A crawling robot needs six of these links a year, each carrying two standard servos (case 40.4 x 20 mm, ear holes 49.5 x 10 mm, the unused outer ear's lower corner cut off from 6 mm below the axis at the case to 1.5 mm above it at the tip) that lie on their sides, end for end, with their outputs on hinge axes at x = ±41 mm, z = 0. The output at x = +41 faces -y and the other +y, with the ears' undersides 8 mm from the centre plane; on the side away from each output, a fixed 4 mm pin must reach 29.5 mm from the centre plane into the next link's bearing. The link slides on its belly over wet ground, carries a 56 x 35 mm foam float on each side and a lid screwed down at x = ±23, y = ±22.5 mm, and takes 2.5 N m from either servo and a 50 N knock from the side.

Because the two outputs face opposite ways, the frame can be the same when turned end for end. I print it in PETG on its 3.5 mm floor, with supports under the guards' bars.

Each servo drops into a pocket with 0.3 mm of play. Only its inner ear is screwed down, to a post with brass inserts; the lid holds the rest of the case. The floor runs on under the case, 2 mm thick there, to 14 mm beyond the axis and curls up with a 4 mm radius. This shoe meets the ground instead of the servo.

The pin sits in a 5 mm thick ear of 11 mm radius. Its hole lies flat in the print and comes out oval, so it is reamed to a light press fit. Gaps in the walls let a driver reach the ear screws. Guards 4 mm thick stand 35 mm outside the walls to keep the floats in place.

The model, in FreeCAD:

```python
"""Short frame. Neck and rump: a floor, two servo pockets with their shoes, two idler ears and two guards."""

import math
import FreeCAD as App
import Part
from FreeCAD import Vector

SHORT = 82  # axis to axis, neck and rump
SOLE = -12  # underside of every link
FLOOR_T = 3.5
FLOOR = SOLE + FLOOR_T
SERVO_L, SERVO_W = 40.4, 20
SERVO_UP, SERVO_DOWN = 10, 26.7  # case above and below the underside of the ears
SERVO_NOSE = 10.1  # axis to the nearer end of the case
SERVO_MID = SERVO_NOSE - SERVO_L / 2
EAR_T = 2.5
EAR_PITCH_X, EAR_PITCH_Z = 49.5, 10
EAR_Y = 8  # underside of the ears, from the middle plane
EAR_SCREW_X = SHORT / 2 + SERVO_MID - EAR_PITCH_X / 2
POCKET_PLAY = 0.3
IDLER_R = 11
PIN_D = 4
PIN_PRESS = 0.03
WALL_IN, WALL_OUT, WALL_HALF = 20, 25, 29.5
WALL_TOP = SERVO_W / 2
POST_FROM = 2  # ear post, from the middle of a short frame
SHOE_NOSE, SHOE_R = 14, 4  # the floor runs on under each servo and curls up round its corner; the belly slides on this shoe
COVE_R, COVE_FROM = 3, 19  # blends a wall into the floor, at each side of a float
GUARD_T, GUARD_R, GUARD_TOP, GUARD_BAR = 4, 31, 15, 5.5
WINDOW_BOTTOM = -8
GUARD_FOOT = 22  # half of a guard's root, which fills the sharp crevice at the floor
FLOAT_D = 56
FLOAT_Z = 16.5
FLOAT_T = 35  # gives the reserve that keeps it upright in the water while it bends
WIDTH = 2 * (WALL_OUT + FLOAT_T + GUARD_T)
FLOAT_FLAT = math.sqrt((FLOAT_D / 2) ** 2 - (FLOAT_Z - FLOOR) ** 2)  # half of the flat that it stands on
FLOAT_Y = WALL_OUT + FLOAT_T / 2
TAPE_W = 18
LIGHTENING_L, LIGHTENING_W = 18, FLOAT_T - 6  # windows in the floor, under the floats
DECK_T, DECK_HALF = 2, 27
BEAM_X = 23
DECK_TOP = WALL_TOP + DECK_T
DECK_SCREWS = [(x, y) for x in (-BEAM_X, BEAM_X) for y in (-(WALL_IN + WALL_OUT) / 2, (WALL_IN + WALL_OUT) / 2)]
INSERT_D = 4
INSERT_HOLE = 5.5
TAPPER_L = 8
TAPPER_PILOT = 2
LEAD_IN = 0.4
END_FOR_END = [0, 180]  # degrees about z


def sin(angle):
    return math.sin(math.radians(angle))


def cos(angle):
    return math.cos(math.radians(angle))


def turned(shape, turn):
    """A copy of a shape, turned about z."""
    return shape.rotated(Vector(0, 0, 0), Vector(0, 0, 1), turn)


def outline(points):
    """A polygon in the side view, from (x, z) points."""
    corners = [Vector(x, 0, z) for x, z in points]
    return Part.makePolygon(corners + corners[:1])


def span(x0, x1, z0, z1):
    """A rectangle between two corners."""
    return outline([(x0, z0), (x1, z0), (x1, z1), (x0, z1)])


def prism(wire, y0, y1):
    """A side view drawn out from y0 to y1."""
    return Part.Face(wire).translated(Vector(0, y0, 0)).extrude(Vector(0, y1 - y0, 0))


def rounded(solid, corners, radius):
    """A prism with its edges at the given (x, z) corners rounded."""
    edges = [
        e for e in solid.Edges
        if e.BoundBox.YLength > 1
        and any(math.hypot(e.CenterOfMass.x - x, e.CenterOfMass.z - z) < 0.01 for x, z in corners)
    ]
    return solid.makeFillet(radius, edges)


def bore(d, depth):
    """A hole down from z = 0, with its lead-in."""
    profile = outline([(0, 0), (d / 2 + LEAD_IN, 0), (d / 2, -LEAD_IN), (d / 2, -depth), (0, -depth)])
    return Part.Face(profile).revolve(Vector(0, 0, 0), Vector(0, 0, 1), 360)


FACING_NEAR = App.Rotation(Vector(1, 0, 0), 90)
FACING_FAR = App.Rotation(Vector(1, 0, 0), -90)


def placed(shape, position, rotation):
    return shape.transformed(App.Placement(position, rotation).toMatrix())


def half_chord(radius, z):
    """Half the width at z of a circle about the middle of a guard."""
    return math.sqrt(radius ** 2 - (GUARD_TOP - z) ** 2)


def bowl(radius, bottom, top):
    """The part of a guard's circle between two heights."""
    low, middle, high = [half_chord(radius, z) for z in (bottom, 0, top)]
    return Part.Wire([
        Part.LineSegment(Vector(-low, 0, bottom), Vector(low, 0, bottom)).toShape(),
        Part.Arc(Vector(low, 0, bottom), Vector(middle, 0, 0), Vector(high, 0, top)).toShape(),
        Part.LineSegment(Vector(high, 0, top), Vector(-high, 0, top)).toShape(),
        Part.Arc(Vector(-high, 0, top), Vector(-middle, 0, 0), Vector(-low, 0, bottom)).toShape(),
    ])


def guards():
    """The two D-shaped plates that keep the floats on a floor."""
    y0, y1 = WIDTH / 2 - GUARD_T, WIDTH / 2
    radius, top = GUARD_R - GUARD_BAR, GUARD_TOP - GUARD_BAR
    high, low = half_chord(radius, top), half_chord(radius, WINDOW_BOTTOM)
    window = prism(bowl(radius, WINDOW_BOTTOM, top), y0, y1)
    window = rounded(window, [(-high, top), (high, top)], 3)
    window = rounded(window, [(-low, WINDOW_BOTTOM), (low, WINDOW_BOTTOM)], 12)
    plate = prism(bowl(GUARD_R, SOLE, GUARD_TOP), y0, y1)
    plate = plate.fuse(prism(span(-GUARD_FOOT, GUARD_FOOT, SOLE, 0), y0, y1)).removeSplitter()
    plate = plate.cut(window)
    return [turned(plate, turn) for turn in END_FOR_END]


def floor_plate(x0, x1):
    """A link's floor, with rounded ends."""
    return rounded(prism(span(x0, x1, SOLE, FLOOR), -WIDTH / 2, WIDTH / 2), [(x0, SOLE), (x1, SOLE)], 1)


def coves():
    """The blends along the outer foot of both walls."""
    foot = Vector(0, WALL_OUT, FLOOR)
    outer = foot + Vector(0, COVE_R, 0)
    upper = foot + Vector(0, 0, COVE_R)
    middle = foot + Vector(0, COVE_R * (1 - cos(45)), COVE_R * (1 - sin(45)))
    profile = Part.Face(Part.Wire([
        Part.LineSegment(foot, outer).toShape(),
        Part.Arc(outer, middle, upper).toShape(),
        Part.LineSegment(upper, foot).toShape(),
    ]))
    solids = [profile.translated(Vector(x, 0, 0)).extrude(Vector(WALL_HALF - COVE_FROM, 0, 0)) for x in (COVE_FROM, -WALL_HALF)]
    return [turned(solid, turn) for turn in END_FOR_END for solid in solids]


def shoe_outline():
    """A shoe from the side, about its joint's axis; the servo's case lies in it with the pocket's play."""
    root, seat, lip, top = WALL_HALF - SHORT / 2 - 1, -SERVO_W / 2, SERVO_NOSE + POCKET_PLAY, SOLE + SHOE_R + 0.2
    return outline([(root, SOLE), (SHOE_NOSE, SOLE), (SHOE_NOSE, top), (lip, top), (lip, seat), (root, seat)])


def idler_ear_outline():
    """An idler ear from the side, round its joint's axis."""
    back = DECK_HALF + POCKET_PLAY
    centre = Vector(axis, 0, 0)
    heel = Vector(axis + 3, 0, SOLE)
    low = Vector(axis + IDLER_R * cos(45), 0, -IDLER_R * sin(45))
    # the line from low to the heel first crosses the round, and leaves it here
    along = (heel - low).normalize()
    leave = low - along * (2 * (low - centre).dot(along))
    crown = Vector(axis, 0, IDLER_R)
    lines = Part.makePolygon([crown, Vector(back, 0, DECK_TOP), Vector(back, 0, SOLE), heel, leave])
    return Part.Wire(lines.Edges + [Part.Arc(leave, Vector(axis + IDLER_R, 0, 0), crown).toShape()])


def strap_slots():
    """Four slots for the float straps, and a window under each float."""
    slot = prism(span(FLOAT_FLAT - 0.2, FLOAT_FLAT + 1.8, SOLE, FLOOR), FLOAT_Y - TAPE_W / 2 - 0.5, FLOAT_Y + TAPE_W / 2 + 0.5)
    slots = [turned(slot.translated(Vector(0, y, 0)), turn) for turn in END_FOR_END for y in (0, -2 * FLOAT_Y)]
    return slots + [floor_window(0, y) for y in (-FLOAT_Y, FLOAT_Y)]


def floor_window(x, y):
    window = Part.makeBox(LIGHTENING_L, LIGHTENING_W, FLOOR_T, Vector(x - LIGHTENING_L / 2, y - LIGHTENING_W / 2, SOLE))
    return window.makeFillet(3, [e for e in window.Edges if e.BoundBox.ZLength > 1])


axis = SHORT / 2
pocket = axis + SERVO_MID - SERVO_L / 2 - POCKET_PLAY

shoe = rounded(prism(shoe_outline(), -EAR_Y, WALL_IN), [(SHOE_NOSE, SOLE)], SHOE_R)
deck_stop = prism(span(DECK_HALF + POCKET_PLAY, WALL_HALF, WALL_TOP, DECK_TOP), -WALL_OUT, -WALL_IN)
end_solids = [
    prism(span(-WALL_HALF, WALL_HALF, FLOOR, WALL_TOP), WALL_IN, WALL_OUT),
    prism(idler_ear_outline(), WALL_IN, WALL_OUT),
    shoe.translated(Vector(axis, 0, 0)),
    rounded(deck_stop, [(WALL_HALF, DECK_TOP)], 1.5),  # locates the deck
    prism(span(POST_FROM, pocket, FLOOR, WALL_TOP), -EAR_Y, WALL_IN),  # post for the inner ear
]
solids = guards() + coves() + [turned(solid, turn) for turn in END_FOR_END for solid in end_solids]
frame = floor_plate(-WALL_HALF, WALL_HALF).multiFuse(solids).removeSplitter()

end_cuts = [
    # recess for the servo's case and ear, and a gap in the wall for the driver
    prism(span(pocket, WALL_HALF, -SERVO_W / 2, FLOOR), -EAR_Y - SERVO_UP - POCKET_PLAY, SERVO_DOWN - EAR_Y + POCKET_PLAY),
    prism(span(POST_FROM, pocket, -SERVO_W / 2, FLOOR), -EAR_Y - EAR_T - POCKET_PLAY, -EAR_Y),
    prism(span(EAR_SCREW_X - 3.5, EAR_SCREW_X + 3.5, FLOOR, WALL_TOP), -WALL_OUT, -WALL_IN),
]
for z in (-EAR_PITCH_Z / 2, EAR_PITCH_Z / 2):
    end_cuts.append(placed(bore(INSERT_D, INSERT_HOLE), Vector(EAR_SCREW_X, -EAR_Y, z), FACING_NEAR))
end_cuts.append(placed(bore(PIN_D - PIN_PRESS, WALL_OUT - WALL_IN), Vector(axis, WALL_OUT, 0), FACING_FAR))

cuts = [turned(solid, turn) for turn in END_FOR_END for solid in end_cuts]
cuts += [Part.makeCylinder(TAPPER_PILOT / 2, TAPPER_L, Vector(x, y, WALL_TOP - TAPPER_L)) for x, y in DECK_SCREWS]
cuts += strap_slots()

result = frame.cut(cuts).removeSplitter()
Part.show(result)
```
